Soft facing for a robot's bumper, two alike for each robot, 120 a year. It is what a shin or a door frame meets first.

The bumper is a steel hoop, 338 mm in outer radius, standing from 38 to 88 mm above the floor. Four openings, 34 by 20 mm and centred 69 mm up, let pins in during assembly and must be covered afterwards. The hoop slides up to 14 mm fore or aft before it stops. Above it, from height 90, the body has a fixed skirt of 342.7 mm radius, which must never become the first thing touched. The robot passes doors of 800 mm, so stay inside a radius of 370.

Contact is at 0.2 m/s as a rule, with a spring force of about 150 N. Indoors, with floor cleaner now and then.

The hoop's travel settles the thickness. Pushed in by 14 mm, the facing must still stand ahead of the skirt: 342.7 + 14 = 356.7 mm. From a hoop of 338 mm that needs 18.7 mm, so I use 20 mm sheet, which reaches 358 and keeps just over 1 mm in hand.

EPDM is soft and stands up to floor cleaner. A mould for a half ring this size would not pay at 120 a year. A strip about 1.1 m long is cut from sheet, bent over a form and bonded to the hoop.

It is 38 mm high, from 50 to 88 mm above the floor. That covers the pin openings, which reach from 59 to 79, and leaves 2 mm under the skirt. Each piece spans 179.8 degrees, so two close the circle with a gap of about 1 mm at each joint and need not be trimmed to fit.

CAD program (CadQuery, mm):

```python
"""Bumper rubber, the front one. Z is the hoop's axis and X points forward; z = 0 is the rubber's lower edge, 50 mm above the floor."""

import math
import cadquery as cq

BUMPER_D = 716
BUMPER_H = 38
RUBBER_T = 20
RING_T = 3
RING_R = BUMPER_D / 2 - RUBBER_T - RING_T


def polar(r, angle):
    return r * math.cos(math.radians(angle)), r * math.sin(math.radians(angle))


def sector(inner, outer, first, last):
    middle = (first + last) / 2
    return (
        cq.Workplane("XY")
        .moveTo(*polar(inner, first))
        .lineTo(*polar(outer, first))
        .threePointArc(polar(outer, middle), polar(outer, last))
        .lineTo(*polar(inner, last))
        .threePointArc(polar(inner, middle), polar(inner, first))
        .close()
    )


RUBBER_R, RUBBER_SPAN = RING_R + RING_T + 0.05, 89.9

result = sector(RUBBER_R, RUBBER_R + RUBBER_T, -RUBBER_SPAN, RUBBER_SPAN).extrude(BUMPER_H)
```
